Inside a servo motor, phase leads pass close over a holding brake whose front turns at 3,300 rpm. They must never touch it. Design the barrier.

Datum: the brake's mounting face, distances forward; connectors are up.
- Fixed brake body: diameter 100, from 0 to 38. A ring on the housing surrounds its foot up to 2.5.
- Turning parts: diameter 100 from 38 to 44.3, then 88 up to 50.8.
- Leads 2.8 thick run along the top on radius 56.5.
- The brake's own leads leave the body at the top, 16.5 to one side, through a block 11 wide, from 3 to 10, standing 1.5 proud.
- After assembly, a cranked feeler gauge must reach the gap at 38 in three places round the brake.

It should insulate, and last at 120 °C. 5,000 a year.

A plain sleeve round the brake does the job, moulded in PPS-GF40, which insulates and keeps its shape at 120 °C.

It is glued on the fixed body. Its rear part has a bore of 100.15 mm at its tightest and starts on the housing's ring. From there it reaches forward to 52 mm, just past the last turning part. Before the turning parts begin, the bore steps out to 103 mm, so they run with 1.5 mm of clearance. With a wall of 1.5 mm the outside is 106 mm, which leaves about 2 mm to the leads.

A notch 12 mm wide and 10 mm long in the rear edge fits over the block of the brake's leads, and so also sets the sleeve's angle. Three windows, 16 mm wide, run from the front edge to 1.5 mm behind the gap. They lie at both sides and below, away from the leads.

The mould parts at the step, and the walls are drafted from there both ways.

The part in FreeCAD (millimetres):

```python
"""Lead guard. It keeps the leads and their slack off the armature and the hub, which turn.

Its rear end lies on z = 0, which is 2.5 in front of the brake's mounting face. z points forward, and y up.
"""

import math
import FreeCAD as App
import Part
from FreeCAD import Vector


def slope(length, angle):
    return length * math.tan(math.radians(angle))


BRAKE_D = 100
GUARD_L, GUARD_STEP, GUARD_WALL, GUARD_PLAY, GUARD_ROOM, GUARD_DRAFT = 49.5, 31, 1.5, 0.15, 1.5, 0.55
GUARD_NOTCH_X, GUARD_NOTCH_W, GUARD_NOTCH_L = 16.5, 12, 10
GAUGE_W, GAUGE_L, GAUGE_ANGLES = 16, 15.5, (0, 180, 270)  # windows for a cranked feeler gauge in the brake's gap


def profile(*points):
    """A section to revolve about z, through (r, z)."""
    corners = [Vector(r, 0, z) for r, z in points]
    return Part.Face(Part.makePolygon(corners + corners[:1]))


def opening(width, mouth, end):
    """A cutter along +x from the axis, width wide at z = mouth, with drafted sides and round corners at z = end."""
    wide = width / 2
    narrow = wide - slope(abs(end - mouth), 3)
    corners = [Vector(0, -wide, mouth), Vector(0, wide, mouth), Vector(0, narrow, end), Vector(0, -narrow, end)]
    cutter = Part.Face(Part.makePolygon(corners + corners[:1])).extrude(Vector(BRAKE_D, 0, 0))
    edges = [e for e in cutter.Edges
             if abs(e.CenterOfMass.x - BRAKE_D / 2) < 0.01 and abs(e.CenterOfMass.z - end) < 0.01]
    return cutter.makeFillet(2, edges)


seat, room, parting = (BRAKE_D + GUARD_PLAY) / 2, BRAKE_D / 2 + GUARD_ROOM, GUARD_STEP + 1.5
back, front, rim = slope(GUARD_STEP - 3, GUARD_DRAFT), slope(GUARD_L - parting, GUARD_DRAFT), room + GUARD_WALL
section = profile((seat + back, 0), (seat, GUARD_STEP - 3), (seat, GUARD_STEP), (room, GUARD_STEP + 2), (room + front, GUARD_L), (rim - front, GUARD_L), (rim, parting),
                  (seat + GUARD_WALL + back, parting - 2), (seat + GUARD_WALL - 0.03, 0))
guard = section.revolve(Vector(0, 0, 0), Vector(0, 0, 1), 360)

notch = opening(GUARD_NOTCH_W, 0, GUARD_NOTCH_L)  # for the brake's leads
notch = notch.rotated(Vector(0, 0, 0), Vector(0, 0, 1), 90).translated(Vector(GUARD_NOTCH_X, 0, 0))
guard = guard.cut(notch)

window = opening(GAUGE_W, GUARD_L, GUARD_L - GAUGE_L)
for angle in GAUGE_ANGLES:
    guard = guard.cut(window.rotated(Vector(0, 0, 0), Vector(0, 0, 1), angle))

result = guard
Part.show(result)
```
